- Job: a lengthwise member of a laboratory bench frame, at the front or rear, at top or bottom.
- Datum: its left end. It stands between two corner posts of 40 x 40 mm slotted profile, 1,420 mm apart.
- Each post is held by one M8 x 20 button screw along this member's axis, which reaches 16 mm into it.
- Cross members, also 40 x 40, butt against its inner face at 500 mm, and on the top members also at 990 mm. Each is held by an M8 x 20 button screw (head 14 across) put in from this member's outer side, with 16 mm left for the cross member.
- Worktop, shelves and panels fasten anywhere along it with M6 nuts for 8 mm slots.
- Load: about 800 N spread over a top member.
- Dry laboratory, occasional splashes.
- 160 a year.

Fastening anywhere along the length calls for slots, so this is a length of 40 x 40 slotted profile in 6063-T6, sawn to 1,420 mm. Its core is tapped M8 at both ends, 22 mm deep for the screw's 16.

The cross members' screws need a way in. At 500 and 990 mm a 14.2 mm hole is drilled from the outer face, just wide enough for the 14 mm head. It stops 33 mm deep, where it meets the wide part of the far slot. The slot's 4 mm lips stay whole, and the head bears on them. All four rails get both holes, so there is only one piece to stock.

The section has about 109,000 mm⁴. Alone on simple supports it would sag 5 x 800 x 1,420³ / (384 x 69,000 x 109,000) = 4.0 mm. It therefore relies on the worktop screwed to it and on its bolted ends.

CAD program (CadQuery, mm):

```python
"""Long rail, drawn standing on its left end, at z = 0. Its outer face lies at -x, so RIGHT points inward, to the cross members."""

import cadquery as cq

BENCH_L = 1500
PROFILE, SLOT, LIP, CORE = 40, 8.2, 4, 6.8  # 40 x 40 profile, slot 8
HALF = PROFILE / 2
CROSS_XS = (540, 1030)
LONG_L = BENCH_L - 2 * PROFILE
KEY_HOLE = 14.2
KEY_DEPTH = 33
CORE_THREAD = 22


def profile_bar(length):
    """A length of the frame profile, with its slots and voids."""
    bar = cq.Workplane("XY").rect(PROFILE, PROFILE).extrude(length).edges("|Z").fillet(3)
    side = [(-SLOT / 2, -HALF), (-SLOT / 2, LIP - HALF), (-10, LIP - HALF), (-10, -13), (-4.5, -7.5), (4.5, -7.5), (10, -13), (10, LIP - HALF), (SLOT / 2, LIP - HALF), (SLOT / 2, -HALF)]
    slot = cq.Workplane("XY").polyline(side).close().extrude(length)
    for k in range(4):
        bar = bar.cut(slot.rotate((0, 0, 0), (0, 0, 1), 90 * k))
    core = cq.Workplane("XY").circle(CORE / 2).extrude(length)
    corners = cq.Workplane("XY").rarray(30.5, 30.5, 2, 2).rect(5.5, 5.5).extrude(length)
    return bar.cut(core).cut(corners)


def tapped_cores(body, length):
    for z in (0, length - CORE_THREAD):
        body = body.cut(cq.Workplane("XY", origin=(0, 0, z)).circle(8 / 2).extrude(CORE_THREAD))
    return body


part = tapped_cores(profile_bar(LONG_L), LONG_L)

key_holes = (
    cq.Workplane("YZ", origin=(-HALF, 0, 0))
    .pushPoints([(0, x - PROFILE) for x in CROSS_XS])
    .circle(KEY_HOLE / 2)
    .extrude(KEY_DEPTH)
)

result = part.cut(key_holes)
```
